Sand must stay out of the electronics in a rover's suspension beam. The beam's opening is 430 mm long and 86 mm wide, and lies in a recess 440 mm long and 100 mm wide, 2.8 mm deep. In the middle of each end a cable way, 14 mm wide, cuts through the 5 mm land; a plastic plug bedded in silicone fills it to 0.4 mm below the land. A flat cover, 439 × 100 mm and 2 mm thick, closes it all and has to finish flush with the beam. Design the seal between them.

From the centre of the opening, ten M3 screws pass through at 0, ±85 and ±175 mm along the beam and ±46.5 mm across it. The cover comes off for service, and the seal should come away with it. Four a year.

With the cover flush, 2.8 - 2 = 0.8 mm is left for the seal. A 1 mm sheet of solid EPDM would be squeezed by a fifth at the screws, enough to close on milled metal. Between them the thin cover would give, and the squeeze would be less.

At the ends next to nothing would be left of it. The last screws stand 42.5 mm from the middle of the end land. There 3 × 70,000 × 66.7 × 0.2 / 42.5³ = 36 N bends the cover up by 0.2 mm, while solid EPDM of about 4 MPa wants 0.2 × 4 × 430 = 344 N for a fifth of squeeze. Nor would the rubber reach down to the plugs. A bead of silicone would shut both gaps, but part of it would stay behind on the beam when the cover comes off.

So the gasket is soft EPDM foam, 2 mm thick, of a grade that closes to 0.8 mm under no more than 0.02 MPa. On an end land it pushes with at most 0.02 × 430 = 8.6 N. The next screws are 90 mm further in, and with the cover's tilt between them its end rises by 8.6 × 42.5² × (42.5 + 90) / (3 × 70,000 × 66.7) = 0.15 mm. The push on the long lands, beyond the last screws and between them, all but cancels. Even at 0.2 mm of rise the gap is 1 mm on the land and 1.4 mm over the plugs, so the foam is still squeezed by 50% and 30%.

Foam this soft neither stops the screws nor keeps them tight: they are turned until the cover is flush, and set in thread lock. It also takes a set in time, so a gasket that no longer springs back to 1.6 mm at the ends is replaced at service.

The long edges of the opening offer only 7 mm of land, and the screws stand in it. A frame that narrow would stretch and wander while it is glued, so the gasket is a full sheet with no window. It is bonded to the cover and comes off with it.

The outline is 440 × 100 mm, 1 mm longer than the cover, so that the rubber also shuts the half-millimetre seams at the cover's ends. The ten holes are 3.4 mm and leave 1.8 mm of rubber on either side. Four a year don't pay for a cutting die, so a laser cuts them from sheet.

The model, in CadQuery, is of the foam sheet alone, before it is squeezed:

```python
"""Side beam gasket."""

import cadquery as cq

FRONT_Y = -640
MIDDLE_Y = 0
KNEE_LEAD = 50
PIVOT_Y = (FRONT_Y + MIDDLE_Y) / 2
KNEE_SPAN = PIVOT_Y - FRONT_Y - KNEE_LEAD
CLEAR = {3: 3.4, 4: 4.5, 5: 5.5, 6: 6.6, 8: 9}  # ISO 273, medium
BEAM_H = 100
BEAM_WALL = 7
NOSE_WEB = 55
COVER_T, COVER_LAP = 2, 5
GASKET_T = 2  # soft EPDM foam, not yet squeezed; the closed cover leaves it 0.8
SIDE_COVER_SCREWS = (-175, -85, 0, 85, 175)
SEAM = 1


def cover_holes(xs):
    return [(x, k * (BEAM_H - BEAM_WALL) / 2) for x in xs for k in (-1, 1)]


SIDE_COVER_END = KNEE_SPAN - NOSE_WEB + COVER_LAP
SIDE_COVER = (-SIDE_COVER_END, SIDE_COVER_END, SIDE_COVER_SCREWS)


def beam_cover(x0, x1, screws, thickness=COVER_T, seam=SEAM):
    return (
        cq.Workplane("XY")
        .box(x1 - x0 - seam, BEAM_H, thickness, centered=(True, True, False))
        .translate(((x0 + x1) / 2, 0, 0))
        .faces(">Z")
        .workplane(origin=(0, 0, 0))
        .pushPoints(cover_holes(screws))
        .hole(CLEAR[3])
    )


cover = SIDE_COVER

result = beam_cover(*cover, GASKET_T, seam=0)
```
